A grating monochromator needs a rigid, light-tight housing, open at the top for a lid. It stands on a flat deck.

Datum: the outer face that carries the slits, the centre line, and the deck.
- Two slit plates, 28 mm either side of the centre line and 28 mm up, each with M3 screws 8 mm above and below. The light is up to 5 mm wide there.
- A concave mirror, 66 x 30 x 8 mm, with its face 126 mm from the datum face. It is bonded to an 8 mm plate with an M3 thread, 26 mm up. It must be tipped, tilted and focused from outside.
- A filter wheel, 46 mm across, turns inside; its axis is 10 mm off centre, 28 mm up. Its motor sits outside, with a 7 mm boss and M3 screws 16 mm above and below.
- The grating hangs from the lid and turns about an upright axis on the centre line, 44 mm from the datum face. With its holder it sweeps a radius of 27 mm in the first 6 mm under the lid, and of 16 mm from there down to 15 mm above the deck, so that the light passes beside it.
- Width on the deck: 103 mm at most.

Alignment must hold for years. 1,200 a year.

Slits and mirror must keep their distance, and every joint is a possible light leak. So the housing is milled from one aluminium block, with only the lid separate, and anodised black.

The outside is 150 x 96 x 52 mm. The length follows from the mirror: 126 + 8 + 8 = 142 mm, then 2 mm for adjustment and a 6 mm wall. The height follows from the filter wheel, which turns with 1 mm to spare above the 4 mm floor and 1 mm under the lid.

Inside corners have a radius of 8.5 mm, so a stiff 16 mm cutter can clear the 48 mm deep pocket. The 6 mm walls hold the M3 threads for slits and motor, and blind ones for the lid in their top edges.

The rear wall has one clearance hole for a screw that pulls the mirror plate, and three threaded holes for set screws that push it. Together they set tip, tilt and focus. Three holes in the floor take screws to the deck.

The part in build123d (millimetres):

```python
"""Mono box. Ebert monochromator: both slits in one wall, the mirror opposite, the grating between."""

from build123d import *

MONO = (150, 96, 52)
MONO_WALL = 6
MONO_FLOOR = 4
LID = 2
BEAM = 28
SLIT_Y = 28
WHEEL_R = 18
UP = (0, 0, 1)
FRONT = (-1, 0, 0)
BACK = (1, 0, 0)
ON = (Align.CENTER, Align.CENTER, Align.MIN)
CUT = Mode.SUBTRACT


def facing(way, *points):
    """Places whose z points that way."""
    return [Plane(p, x_dir=(0, 1, 0) if way[0] else (1, 0, 0), z_dir=way).location for p in points]


def grid(places, a, b=0):
    """Two or four places at centres a x b about each given one."""
    return [p * Pos(x, y) for p in places for x in sorted({-a / 2, a / 2}) for y in sorted({-b / 2, b / 2})]


SLITS = [Plane((0, y, BEAM), x_dir=UP, z_dir=FRONT).location for y in (-SLIT_Y, SLIT_Y)]  # the filter wheel turns behind the first
WHEEL = Plane((0, WHEEL_R - SLIT_Y, BEAM), x_dir=UP, z_dir=BACK).location
LID_HOLES = [(x, s * (MONO[1] - MONO_WALL) / 2) for x in (20, MONO[0] - 20) for s in (-1, 1)]
MONO_HOLES = [(75, -24), (75, 24), (114, 0)]
MIRROR_HOLES = facing(BACK, *[(MONO[0], y, BEAM + z) for y, z in ((0, -2), (-24, -9), (24, -9), (0, 10))])
SLIT_HOLES = grid(SLITS, 16)
WHEEL_HOLES = grid([WHEEL * Rot(180, 0, 0)], 32)
PITCH = {2.5: 0.45, 3: 0.5, 4: 0.7, 5: 0.8, 6: 1}


def round_bar(d, z0, z1, places=(Pos(),), mode=Mode.ADD):
    with Locations(*[p * Pos(0, 0, z0) for p in places]):
        Cylinder(d / 2, z1 - z0, align=ON, mode=mode)


def bore(d, z0, z1, places=(Pos(),)):
    round_bar(d, z0, z1, places, CUT)


def blind_tap(d, length, places):
    """A thread 2 deeper than the screw, on a core hole 2 deeper again."""
    bore(d, -length - 2, 0, places)
    bore(d - PITCH[d], -length - 4, 0, places)


length, width, height = MONO
with BuildPart() as box:
    with BuildSketch(), Locations((length / 2, 0)):
        RectangleRounded(length, width, 2)
    extrude(amount=height)
    with BuildSketch(Plane.XY.offset(MONO_FLOOR)), Locations((length / 2, 0)):
        RectangleRounded(length - 2 * MONO_WALL, width - 2 * MONO_WALL, 8.5)
    extrude(amount=height, mode=CUT)
    bore(5.5, -MONO_WALL, 0, SLITS)
    bore(7.5, 0, MONO_WALL, [WHEEL])
    bore(3, -MONO_WALL, 0, SLIT_HOLES + WHEEL_HOLES + MIRROR_HOLES[1:])
    bore(3.4, -MONO_WALL, 0, MIRROR_HOLES[:1])
    bore(4.5, 0, MONO_FLOOR, [Pos(*p) for p in MONO_HOLES])
    blind_tap(3, 8 - LID, [Pos(*p, height) for p in LID_HOLES])

result = box.part
```
